- Carries the thumb's push from a pipette's ejector rod to the sleeve that strips off the tip.
- Datum: the tip holder's axis, and the arm's lower end, at rest.
- Sleeve: takes the lowest 13 mm of the arm in a slot 6.9 mm wide with its outer wall at radius 5.37 mm and two lips, their faces 3.59 mm from the axis, that keep the arm off the holder; a barb 1.8 mm wide and 2.8 mm high, starting 5 mm up, must catch in it.
- Holder inside the sleeve: radius 4.2 mm at datum height, growing to 4.6 mm at 30 mm and 7.65 mm above.
- Nut to pass: radius 11.2 mm, 50 to 64 mm up.
- Rod: axis 14.5 mm from the holder's, joined by a plastic block moulded on the arm, 62 to 66 mm up.
- Stroke 11.5 mm down; thrust up to 45 N at the sleeve's foot, 39 mm below datum.
- Ethanol, steam at 121 °C; handled in cleaning.
- 20,000 a year.

The arm must step out past the nut, so the thrust bends it. At its upper bend it stands about 6.4 mm off the straight line from the rod to the sleeve's foot. A flat strip 8.4 × 0.8 mm has a section modulus of 0.9 mm³: 45 × 6.4 / 0.9 = 320 MPa, above the yield of soft stainless, about 215. A channel as wide and 2.5 mm deep has about 2.2 mm³ there and sees some 130 MPa in bending, 140 with the thrust.

The channel's inner radius of 4.55 mm clears the holder. Around 22 mm up it turns outward by 30° until it has moved 15 mm, then runs straight to 65.2 mm. Bends of 22 mm radius let the channel be pressed without tearing.

Its lower end narrows to a tang 6.8 mm wide and 1.7 mm deep for the sleeve's slot, with a hole for the barb. A slot near the top lets the moulded block lock in. One thickness of 304 strip, blanked, pressed and tumbled, gives smooth edges for the hand.

CAD program (CadQuery, mm):

```python
"""Ejector arm."""

from math import cos, radians, sin, sqrt, tan
import cadquery as cq

COUPLING_Z = -4
COUPLING_GRIP = 3.2
ARM_Z, ARM_T, ARM_R, ARM_W, ARM_DEPTH, TANG_W, TANG_DEPTH = -66, 0.8, 4.55, 8.4, 2.5, 6.8, 1.7
CRANK, CRANK_AT, CRANK_ANGLE, CRANK_R = 15, 22, 30, 22
ARM_TAPER = (14, 40)  # from the tang to the full width
ARM_L = COUPLING_Z + COUPLING_GRIP - ARM_Z
BARB_AT = 5
BARB_W = 1.8
BARB_L = 2.8


def arm_path(past=0):
    """The back of the arm: up the holder, out past the nut, up again."""
    x, rise = ARM_R + ARM_T, CRANK / tan(radians(CRANK_ANGLE))
    t = CRANK_R * tan(radians(CRANK_ANGLE / 2))  # from each corner to the ends of its bend
    dx, dz = t * sin(radians(CRANK_ANGLE)), t * cos(radians(CRANK_ANGLE))
    return (
        cq.Workplane("XZ")
        .moveTo(x, -past)
        .lineTo(x, CRANK_AT - t)
        .tangentArcPoint((x + dx, CRANK_AT + dz), relative=False)
        .lineTo(x + CRANK - dx, CRANK_AT + rise - dz)
        .tangentArcPoint((x + CRANK, CRANK_AT + rise + t), relative=False)
        .lineTo(x + CRANK, ARM_L + past)
    )


edge = 0

r, key_z, top = ARM_R + ARM_T, ARM_L - COUPLING_GRIP / 2, ARM_L + edge
path = arm_path(edge)

# the channel: a slice of a tube
x0 = r - ARM_DEPTH - edge
y_in, y_out = sqrt(ARM_R**2 - x0**2), sqrt(r**2 - x0**2)
channel = (
    cq.Workplane("XY", origin=(0, 0, -edge))
    .moveTo(x0, y_in)
    .threePointArc((ARM_R, 0), (x0, -y_in))
    .lineTo(x0, -y_out)
    .threePointArc((r, 0), (x0, y_out))
    .close()
    .sweep(path)
)

# the channel narrows to a tang; the tang's edges bear on two lips in the sleeve
half = [(TANG_W / 2, 0), (TANG_W / 2, ARM_TAPER[0]), (ARM_W / 2 + edge, ARM_TAPER[1]), (ARM_W / 2 + edge, top)]
outline = (
    cq.Workplane("YZ", origin=(r - TANG_DEPTH, 0, 0))
    .polyline(half + [(-y, z) for y, z in reversed(half)])
    .close()
    .extrude(30)
)

# holes for the sleeve's barb and the coupling
barb_hole = (
    cq.Workplane("YZ")
    .center(0, BARB_AT + BARB_L / 2)
    .rect(BARB_W + 0.3, BARB_L + 0.2)
    .extrude(30)
    .edges("|X")
    .fillet(0.4)
)
key_hole = cq.Workplane("YZ").center(0, key_z).slot2D(2.6, 1.2).extrude(30)

result = channel.intersect(outline).cut(barb_hole).cut(key_hole)
```
